The wheels of a 48 kg indoor robot hang on carriers that slide up and down on pairs of upright rods. Design the rod.

Heights are from the top of the lower plate.

- It stands between a 5 mm lower plate and a 4 mm upper plate, 134 mm apart.
- The lower plate has a 9 H7 hole for one rod of each pair and a 9.6 mm hole for the other, which finds its own place before it is tightened. The upper plate has 6.6 mm holes. Under the lower plate a washer, 17 mm across and 3 mm thick, carries each screw's head across the larger holes.
- Two plain bushes for a 12 mm f7 shaft slide on it. Over all travel they cover heights 4 to 40 and 62 to 98 mm.
- A bush presses sideways with up to 250 N.
- It must be possible to hold the rod still while both ends are tightened.
- Dry indoor use; 12,000 a year.

The bushes ask for a hard, smooth 12 mm surface. Shaft steel is sold ground to f7, so only the ends need turning.

A spigot of 8.96 mm at the foot locates the rod in the reamed hole and floats in the larger one. It is 4 mm long in a 5 mm plate, so the screw pulls the rod's shoulder down hard. Both ends are tapped M6, 16 mm deep. At the spigot this leaves about 1.5 mm of wall round the thread.

A 4 mm cross hole takes a bar that stops the rod from turning. At 46 mm up it lies between the two bush zones, so no bush runs over its edge in use. One bush must pass over it when the rod is pushed in, though, and both pass over the shoulder. Sharp edges there may scrape the bushes, so those of the hole and of the shoulder are rounded by 0.3 mm. This leaves the shoulder a seat 0.9 mm wide round the larger hole. The cross hole is also the weakest section: 250 x 46 x 88 / 134 = 7,550 N mm on about 74 mm³ gives 102 MPa, which hardened steel bears easily.

The model, in CadQuery:

```python
"""Guide rod."""

import math
import cadquery as cq

EDGE = 0.5  # lead-in chamfer of machined pieces
TAP_DRILL = {3: 2.5, 4: 3.3, 5: 4.2, 6: 5, 8: 6.8}
POINT = 140  # degrees, a carbide drill's point
CHASSIS_Z = 100
CHASSIS_T = 5
CHASSIS_TOP = CHASSIS_Z + CHASSIS_T
DECK_Z = 239
ROD_D = 12
ROD_ROUND = 0.3  # on the edges that a bush passes over
SPIGOT_D = 9
SPIGOT_L = 4
SPIGOT_FIT = 0.04
TOMMY_D, TOMMY_Z = 4, 46  # a bar through this hole holds a rod while its screws are tightened
PILLAR_L, TAPPED, DRILLED = DECK_Z - CHASSIS_TOP, 16, 21  # the rod's length without its spigot; depths of thread and drill in its ends


def tan(degrees):
    return math.tan(math.radians(degrees))


def end_holes(thread, low, high, tapped=TAPPED):
    """The tapped holes in both ends of a bar."""
    r, drill_r = thread / 2, TAP_DRILL[thread] / 2
    hole = (
        cq.Workplane("XZ")
        .polyline([
            (0, 0),
            (r, 0),
            (r, tapped),
            (drill_r, tapped),
            (drill_r, DRILLED),
            (0, DRILLED + drill_r * tan(90 - POINT / 2)),
        ])
        .close()
        .revolve(360, (0, 0, 0), (0, 1, 0))
    )
    top = hole.rotate((0, 0, 0), (1, 0, 0), 180).translate((0, 0, high))
    return hole.translate((0, 0, low)).union(top)


rod = (
    cq.Workplane("XY")
    .transformed(rotate=(0, 0, 90))  # turned, so that its seam runs clear of the cross hole
    .circle(ROD_D / 2)
    .extrude(PILLAR_L)
    .faces("<Z").edges().fillet(ROD_ROUND)  # shoulder
)
spigot = cq.Workplane("XY").circle((SPIGOT_D - SPIGOT_FIT) / 2).extrude(-SPIGOT_L)
rod = rod.union(spigot).faces("<Z or >Z").edges().chamfer(EDGE)
rod = rod.cut(end_holes(6, -SPIGOT_L, PILLAR_L))

tommy_hole = cq.Workplane("YZ", origin=(0, 0, TOMMY_Z)).circle(TOMMY_D / 2).extrude(ROD_D, both=True)
rod = rod.cut(tommy_hole)
rod = rod.edges("%BSPLINE").fillet(ROD_ROUND)  # both mouths of the cross hole

result = rod
```
